To unplug a rear wheel motor, a fitter reaches down through a 150 × 200 mm opening in the flat steel roof of a mobile robot's rear housing. The opening's corners have a 25 mm radius. Design its cover. From the centre of the opening, the roof has four M5 threads at ±84 mm along the short way and ±109 mm along the long way.

A coiled mains cord lies on top, so allow 100 N, and nothing should stand up that could snag it. The hall is dry, with some dust. Each machine has two such openings, which makes eight covers a year.

A flat sheet is all this needs. It is cut from 1.9 mm mild steel and painted, with no bends, so the cord slides over a low edge.

The cover measures 186 × 236 mm and laps the roof by 18 mm all round. That puts the screws in the middle of the lap, 9 mm outside the lines of the opening's sides, 23 mm from its rounded corners and 9 mm from the cover's edge. The corners are rounded to 9 mm.

For strength, take a 200 mm wide strip across the 150 mm opening with 100 N at its middle: 3,750 N·mm on a section modulus of 120 mm³ gives 31 MPa. Thicker sheet would only add weight.

Four 5.5 mm holes take M5 button screws, whose low heads don't catch the cord. No seal is fitted, since the cover only keeps out dust and hands.

CAD program (OpenSCAD, mm):

```openscad
// Hood hatch.

$fn = 96;

t2 = 1.9;
clear_5 = 5.5;
hatch_opening = [150, 200];
hatch_lap = 18;
eps = 0.01;

// Four points, dx and dy to each side of x, y.
function corners(dx, dy, x = 0, y = 0) =
    [for (i = [-1, 1], j = [-1, 1]) [x + i * dx, y + j * dy]];

hatch_screws = corners((hatch_opening[0] + hatch_lap) / 2, (hatch_opening[1] + hatch_lap) / 2);

module rectangle_rounded(size, r) {
    offset(r = r)
        square([size[0] - 2 * r, size[1] - 2 * r], center = true);
}

module holes(points, d, depth) {
    for (p = points)
        translate([p[0], p[1], -eps])
            cylinder(d = d, h = depth + 2 * eps);
}

module hood_hatch() {
    difference() {
        linear_extrude(height = t2)
            rectangle_rounded([hatch_opening[0] + 2 * hatch_lap, hatch_opening[1] + 2 * hatch_lap], hatch_lap / 2);
        holes(hatch_screws, clear_5, t2);
    }
}

hood_hatch();
```
